We need the standing frame of a 16.5 g vibrating desk robot, 50,000 a year. Datum: centre of its underside, x forward, z up.

- Desk: three contact points at 0° and ±131°, radius 29.3 mm, 21.5 mm below the datum.
- Two vibration motors, 10 mm across, on 9 mm adhesive discs. Seat centres at ±131°, radius 22 mm, z = -4.2 mm, facing outward and 26° up. Each gives a 0.55 N force rotating in its seat's plane.
- Above: a circuit board on a 20 mm adhesive pad centred at x = -2.6. The board has 4.6 mm radius lobes at (12.7, ±11.7).
- Below: a battery holder on a like pad, its soldered pins at x = 7.6 and -12.8.

A beginner must place everything by eye. It ships flat in a 100 x 80 mm bag, and the builder shapes it once by hand. There is no money for a mould.

Flat shipping, hand shaping and no mould point to one die-cut blank with three folded legs. Clear 1 mm PVC lets the builder see the pads through it. Two 3 mm holes lie over the holder's pins as marks, and 4 mm radius lobes sit under the board's.

Each fold starts at 18.2 mm, just clear of the flat middle, so it bends along a straight 7.4 mm line. Its 1 mm inside radius stretches the skin by a third, so the 64° fold stays. Past the fold, 23.3 mm of leg reaches the desk.

The rear legs widen to 11.3 mm at the motor's centre, 4.5 mm down, where the 9 mm disc lies wholly on the flat. They end in round toes; the front leg ends in a broad foot.

With the legs at 64°, one foot carrying the weight and a motor's force, 0.71 N at 11.1 mm, puts 0.71 x 11.1 / 1.23 = 6.4 MPa on the fold, far below yield.

The part in FreeCAD (millimetres):

```python
"""Body."""

import FreeCAD as App
import Part
from FreeCAD import Vector

SIDES = (1, -1)  # left, right
SHEET = 1
BODY_X, BODY_R = 1.3, 18  # stuck on with its lobes under the board's
BODY_EYE, BODY_EYE_R = (12.6, 11.6), 4
BODY_HEAD_X, BODY_HEAD_W = 12.5, 16
FOLD_AT = 18.2
FOLD_R = 1
FOLD_ANGLE = 64
LEG_LENGTH, LEG_ROOT = 23.3, 7.4
REAR_LEG_AT = 131  # degrees round from the head
THIGH_AT, THIGH_W, THIGH_R, TOE_W, TOE_R = 3, 12, 6, 4.8, 2.6
SHIN_W, FOOT_W, FOOT_L, FOOT_R = 6.2, 10.6, 4.8, 0.6
BODY_HOLE = 3
HOLDER_X = -3.5
PLUS_X, MINUS_X = 12.4, -8  # the pins
BODY_HOLES_X = [HOLDER_X + x - BODY_X for x in (PLUS_X, MINUS_X)]
LEGS = {"front leg": 0, "left leg": REAR_LEG_AT, "right leg": -REAR_LEG_AT}

ORIGIN = Vector(0, 0, 0)
Y = Vector(0, 1, 0)
Z = Vector(0, 0, 1)


def disc_plate():
    """The flat middle of the body, with a stub up to each fold."""
    disc = Part.makeCylinder(BODY_R, SHEET)
    disc = disc.cut(Part.makeBox(BODY_R, 2 * BODY_R, SHEET, Vector(BODY_EYE[0], -BODY_R, 0)))
    parts = []
    for side in SIDES:
        eye = Vector(BODY_EYE[0], side * BODY_EYE[1], 0)
        # half a turn puts the cylinder's seam inside the disc
        parts.append(Part.makeCylinder(BODY_EYE_R, SHEET, eye).rotated(eye, Z, 180))
    head = Part.Ellipse(
        Vector(BODY_HEAD_X, BODY_HEAD_W / 2, 0),
        Vector(FOLD_AT - SHEET / 2, 0, 0),
        Vector(BODY_HEAD_X, 0, 0),
    )
    parts.append(Part.Face(Part.Wire(head.toShape())).extrude(Z * SHEET))
    for turn in LEGS.values():
        stub = Part.makeBox(FOLD_AT, LEG_ROOT, SHEET, Vector(0, -LEG_ROOT / 2, 0))
        parts.append(stub.rotated(ORIGIN, Z, turn))
    disc = disc.multiFuse(parts).removeSplitter()
    for x in BODY_HOLES_X:
        disc = disc.cut(Part.makeCylinder(BODY_HOLE / 2, SHEET + 2, Vector(x, 0, -1)))
    return disc


def round_corners(plate, x, radius):
    """Round the plate's upright edges at x."""
    edges = [
        e for e in plate.Edges
        if abs(e.CenterOfMass.x - x) < 1e-4 and abs(e.CenterOfMass.z - SHEET / 2) < 1e-4
    ]
    return plate.makeFillet(radius, edges)


def leg_plate(name):
    """A leg from the end of its fold (x = 0) to its foot."""
    if name == "front leg":
        ankle = LEG_LENGTH - FOOT_L
        points = [
            Vector(ankle, FOOT_W / 2, 0),
            Vector(ankle, SHIN_W / 2, 0),
            Vector(0, LEG_ROOT / 2, 0),
            Vector(0, -LEG_ROOT / 2, 0),
            Vector(ankle, -SHIN_W / 2, 0),
            Vector(ankle, -FOOT_W / 2, 0),
        ]
        foot = Part.Arc(points[-1], Vector(LEG_LENGTH, 0, 0), points[0]).toShape()
        outline = Part.Wire(Part.makePolygon(points).Edges + [foot])
        leg = Part.Face(outline).extrude(Z * SHEET)
        return round_corners(leg, ankle, FOOT_R)

    half = [(0, LEG_ROOT / 2), (THIGH_AT, THIGH_W / 2), (LEG_LENGTH, TOE_W / 2)]
    points = [Vector(x, -y, 0) for x, y in half] + [Vector(x, y, 0) for x, y in half[::-1]]
    leg = Part.Face(Part.makePolygon(points + points[:1])).extrude(Z * SHEET)
    leg = round_corners(leg, THIGH_AT, THIGH_R)
    return round_corners(leg, LEG_LENGTH, TOE_R)


def leg_frame(turn):
    """On the leg's inner face at the end of its fold: x down the leg, z out through it."""
    return (
        App.Placement(ORIGIN, App.Rotation(Z, turn))
        * App.Placement(Vector(FOLD_AT, 0, -FOLD_R), App.Rotation(Y, FOLD_ANGLE))
        * App.Placement(Vector(0, 0, FOLD_R), App.Rotation())
    )


def fold(turn):
    """The bend between a stub and its leg."""
    w = LEG_ROOT / 2
    section = Part.Face(Part.makePolygon([
        Vector(FOLD_AT, -w, 0),
        Vector(FOLD_AT, w, 0),
        Vector(FOLD_AT, w, SHEET),
        Vector(FOLD_AT, -w, SHEET),
        Vector(FOLD_AT, -w, 0),
    ]))
    bend = section.revolve(Vector(FOLD_AT, 0, -FOLD_R), Y, FOLD_ANGLE)
    return bend.rotated(ORIGIN, Z, turn)


disc, legs = disc_plate(), {name: leg_plate(name) for name in LEGS}
body = disc
for name, turn in LEGS.items():
    leg = legs[name].transformed(leg_frame(turn).toMatrix())
    body = body.fuse(fold(turn)).fuse(leg)

result = body.removeSplitter()
Part.show(result)
```
